A compact joint drive needs a rear lid that also carries its electronics. The drive's housing is 79 mm in diameter, with a 69.05 mm bore and twelve M2.5 threads on a 74 mm circle, the first at 15°, in its rear face, from which all depths here run backwards. Angles run anticlockwise as seen from the motor.

The driver board is a 60 mm disc, 1.6 mm thick, with three screw holes for M2.5 on a 52 mm circle. Its rear side lies at 0.3 mm, and its parts stand up to 5 mm behind that. Two plugs, 10 and 9 mm wide, must go in from the side with the lid on, at 150° and 180° round the axis, starting 29 mm from it; the board's first screw is at 90°. The drives work indoors in dust and take knocks. We need 180 a year.

Turning suits a round lid, and 6061 is strong enough for a cover, so I turn it from bar and mill both sides. A rim 68.95 mm in diameter enters the housing's bore by 0.8 mm and centres the lid.

The board sits on three lands at 0.3 mm. Each is a web 6 mm wide that grows out of the wall, so it is stiffer than a free post. Behind the board is 5.5 mm of room for its parts, then a skin of 1.4 mm; the whole lid stands 7.2 mm behind the housing. The board's threads run through the skin, which gives them their full length.

The screw heads sit in twelve scallops, 6 mm wide, on a 2.5 mm flange. That leaves 3.5 mm of wall between scallop and board room. Two slots, 11 and 10 mm wide, are open to the side for the plugs. They also run through the skin and leave 0.5 mm open on either side of each plug, which would let dust in to the board and, past its edge, to the motor. So once the plugs are in, I have both slots sealed round plugs and leads with neutral-cure silicone, flush with the skin, and left to cure before a drive runs. It spares the board's copper, which the acetic kind would corrode. Whoever pulls a plug later cuts the seal out and lays a new one.

The part in CadQuery (millimetres):

```python
"""Small cap. z = 0 is the drive's output face and +z points to the front; the housing's rear face is at z = -76.8."""

import math
import cadquery as cq

CLEAR = 2.9
CAP_HEAD = 4.5  # ISO 4762
SLIP = 0.05
D = 79
LENGTH = 84
BACK = -76.8
STATOR_D = 69
CAP_PCD = 74
CAP_COUNT = 12
BOARD_D = 60
BOARD_PCD = 52
BOARD_ROOM = 5.5
CAP_SKIN = 1.4
SUPPLY_ANGLE = 150
BUS_ANGLE = 180
MOUTH_R = 29

cap_seat_z = BACK - 2.5
floor = -LENGTH + CAP_SKIN
lands = floor + BOARD_ROOM


def level(z):
    return cq.Workplane("XY", origin=(0, 0, z))


piece = (
    level(-LENGTH).circle((CAP_PCD + 1) / 2).extrude(cap_seat_z + LENGTH)
    .faces("<Z").edges().chamfer(0.8)
    .union(level(cap_seat_z).circle((D - 0.3) / 2).extrude(BACK - cap_seat_z))
    .union(
        level(BACK).circle((STATOR_D - SLIP) / 2).extrude(0.8)
        .faces(">Z").edges().chamfer(0.3)
    )
)

cap_heads = (
    level(-LENGTH).polarArray(CAP_PCD / 2, 15, 360, CAP_COUNT)
    .circle((CAP_HEAD + 1.5) / 2).extrude(cap_seat_z + LENGTH)
)
cap_holes = (
    level(cap_seat_z).polarArray(CAP_PCD / 2, 15, 360, CAP_COUNT)
    .circle(CLEAR / 2).extrude(4)
)
piece = piece.cut(cap_heads).cut(cap_holes)

# Hollows the cap for the driver, and leaves three bosses to carry it.
room_d = STATOR_D - 3.5
boss_start = BOARD_PCD / 2 - 3
boss = (
    level(floor).center(0, (boss_start + room_d) / 2)
    .rect(6, room_d - boss_start).extrude(BOARD_ROOM)
    .edges("|Z").fillet(2.99)
)
room = level(floor).circle((BOARD_D + 1) / 2).extrude(BOARD_ROOM)
for k in range(3):
    room = room.cut(boss.rotate((0, 0, 0), (0, 0, 1), 120 * k))
room = (
    room.edges("|Z")
    .filter(lambda e: abs(e.Center().y) > 1 and math.hypot(e.Center().x, e.Center().y) > BOARD_D / 2)
    .fillet(3.1)
)
board_holes = (
    level(-LENGTH).polarArray(BOARD_PCD / 2, 90, 360, 3)
    .circle(2.5 / 2).extrude(lands + LENGTH)
)
piece = (
    piece.cut(level(lands).circle(room_d / 2).extrude(BACK + 1 - lands))
    .cut(room)
    .cut(board_holes)
)

# the plugs go in with the cap on; silicone then seals the slots round them
for angle, width in ((SUPPLY_ANGLE, 11), (BUS_ANGLE, 10)):
    mouth = (
        level(-LENGTH).center((MOUTH_R + D) / 2, 0)
        .rect(D - MOUTH_R, width).extrude(BACK + 1 + LENGTH)
        .edges("|Z").fillet(2.1)
        .rotate((0, 0, 0), (0, 0, 1), angle)
    )
    piece = piece.cut(mouth)

result = piece
```
